This part closes the back of a mains-powered bench tester's housing, a shell of 1.5 mm steel that is 177 mm wide inside, with its roof's underside 178.5 mm above the base, inner shoulders of 16.5 mm radius, and flanges lying on the base that reach in to 72 mm from the centreline. In mm from the centreline (positive to the left, seen from behind) and the base, it carries a snap-in mains inlet at (10, 36), with a body of 27.1 × 47.1 and catches for 1.5 mm sheet, a pressed M4 earth stud at (60, 70), and a vented cover with M3 screws at (±70, 91 and 161), behind which a hand must get in to unplug leads. Air for 25 W of electrics has to enter below that cover, but no finger may; 300 a year are built, for indoor use.

A wall that is welded into a steel shell and holds an inlet made for 1.5 mm sheet is best cut from 1.5 mm DC01. It is laser-cut flat and tumbled, then welded in and powder coated with the housing.

The outline follows the inside of the shell. At the foot it steps in to 144 mm, so that it reaches the base between the two flanges. The inlet's cut-out is 27.5 × 47.5 mm, which leaves 0.2 mm a side for the powder.

The hatch is 128 × 78 mm, enough for a hand. Its cover's screws need clinch nuts, in 4.2 mm holes, because 1.5 mm of sheet holds only three turns of an M3 thread.

Five upright slots, 30 × 3 mm, let air in beside the inlet. They begin 15 mm above the base, well below the vented cover, so warm air rises and draws fresh air after it. At 3 mm they are too narrow for a finger.

CAD program (build123d, mm):

```python
"""Rear wall."""

from build123d import *

CLINCH_HOLE = {3: 4.2, 4: 5.4}
WIDTH = 180
SHEET = 1.5
BEND_R = 2
ROOF_H = 180
SHOULDER_R = 18
INNER_W = WIDTH - 2 * SHEET
FLANGE_W = 18
INLET_Y = 10
INLET_H = 36
INLET_CUT = (27.5, 47.5)
INLET_CUT_R = 1
EARTH_Y = 60
EARTH_H = 70
EARTH_STUD = (4, 12)
VENT_L, VENT_W, VENT_PITCH = 30, 3, 10
LOW_VENTS_AT = (-45, 30)
LOW_VENTS = 5
HATCH, HATCH_R, HATCH_H = (128, 78), 8, 126  # through it a hand unplugs the housing's mains, earth and button leads
HATCH_SCREWS = (140, 70)


def corners(a, b):
    return [(i * a / 2, j * b / 2) for i in (-1, 1) for j in (-1, 1)]


def mirrored(half):
    """The points of half an outline, and those of the other half after them."""
    return half + [(-p[0], *p[1:]) for p in half[::-1]]


def outline(plane, points):
    """A polygon on a plane; a third number rounds that corner."""
    with BuildSketch(plane) as sketch:
        Polygon(*[p[:2] for p in points], align=None)
        for u, v, radius in (p for p in points if len(p) == 3):
            fillet(sketch.vertices().sort_by_distance((u, v, 0))[0], radius)
    return sketch.sketch


def wall_outline(x, height, *radius):
    """An end wall that fits inside the shell and between its flanges."""
    right = [(WIDTH / 2 - FLANGE_W, 0), (WIDTH / 2 - FLANGE_W, SHEET), (INNER_W / 2, SHEET, BEND_R), (INNER_W / 2, height, *radius)]
    return outline(Plane.YZ.offset(x), mirrored(right))


with BuildPart() as wall:
    extrude(wall_outline(0, ROOF_H - SHEET, SHOULDER_R - SHEET), amount=SHEET, dir=(1, 0, 0))
    with BuildSketch(Plane.YZ):  # inlet, earth stud, vents and hatch
        with Locations((INLET_Y, INLET_H)):
            RectangleRounded(*INLET_CUT, INLET_CUT_R)
        with Locations((EARTH_Y, EARTH_H)):
            Circle(EARTH_STUD[0] / 2)
        with Locations(LOW_VENTS_AT), GridLocations(VENT_PITCH, 0, LOW_VENTS, 1):
            SlotOverall(VENT_L, VENT_W, rotation=90)
        with Locations((0, HATCH_H)):
            RectangleRounded(*HATCH, HATCH_R)
            with Locations(*corners(*HATCH_SCREWS)):
                Circle(CLINCH_HOLE[3] / 2)
    extrude(amount=SHEET, mode=Mode.SUBTRACT)

result = wall.part
```
